When an exoskeleton's foot leaves the ground, something must bring its ankle back to level. One spring at the front and one at the back do this; please design the spring.

Datum: the ankle's pitch axis; z up, y outward toward the spring. The upper part has a flat face at y 16 with three M3 threads at x −8, 0 and 8, z 29. A clamp plate presses the spring there, with its lower edge at z 25. The foot's bracket has a flat, 32 mm wide, at y 16.3 from z −20 to −28. It tilts up to 20° toward the spring, and at rest it should already touch.

The return moment at 20° should be between 0.5 and 1 Nm. Each step is a cycle, though few reach the full angle. Dust and damp get in. 80 a year.

A flat leaf fits between the two faces without a pivot of its own. It is cut by laser from hard 301 strip, which is springy as delivered and doesn't rust, then tumbled to remove burrs where cracks could start.

The leaf is 26 × 59 × 0.6 mm. Its top is at z 35, its tip at z −24, in reach of the bracket's flat. The flat stands 0.3 mm proud of the mounting face, so the leaf is lightly preloaded at rest.

At 20° the bracket pushes the tip out by about 9.9 mm, over 48.5 mm of free length. The stress is 1.5 × 193,000 × 0.6 × 9.9 / 48.5² = 730 MPa, which hard 301 bears. The tip force is about 23 N, and at 31 mm from the axis it returns 0.7 Nm. A thicker leaf would raise the stress in proportion.

Three 3.4 mm holes take the screws, and the corners are rounded at 2 mm. Fatigue life at full pitch is still to be tested.

The model, in build123d:

```python
"""Ankle spring, drawn flat about its middle: y runs up the leaf, with y 0 at the ankle's z 5.5; z runs outward from the mounting face at the ankle's y 16."""

from build123d import *

CLEAR = {3: 3.4, 4: 4.5, 5: 5.5, 6: 6.6}
LEAF = (26, 59, 0.6)
LEAF_TOP = 35
LEAF_SCREWS = [(x, 29) for x in (-8, 0, 8)]
size = LEAF[:2]
corner = 2
thickness = LEAF[2]
holes = [(x, z - LEAF_TOP + LEAF[1] / 2) for x, z in LEAF_SCREWS]
hole_d = CLEAR[3]

with BuildPart() as part:
    with BuildSketch():
        RectangleRounded(*size, corner)
        if holes:
            with Locations(*holes):
                Circle(hole_d / 2, mode=Mode.SUBTRACT)
    extrude(amount=thickness)

result = part.part
```
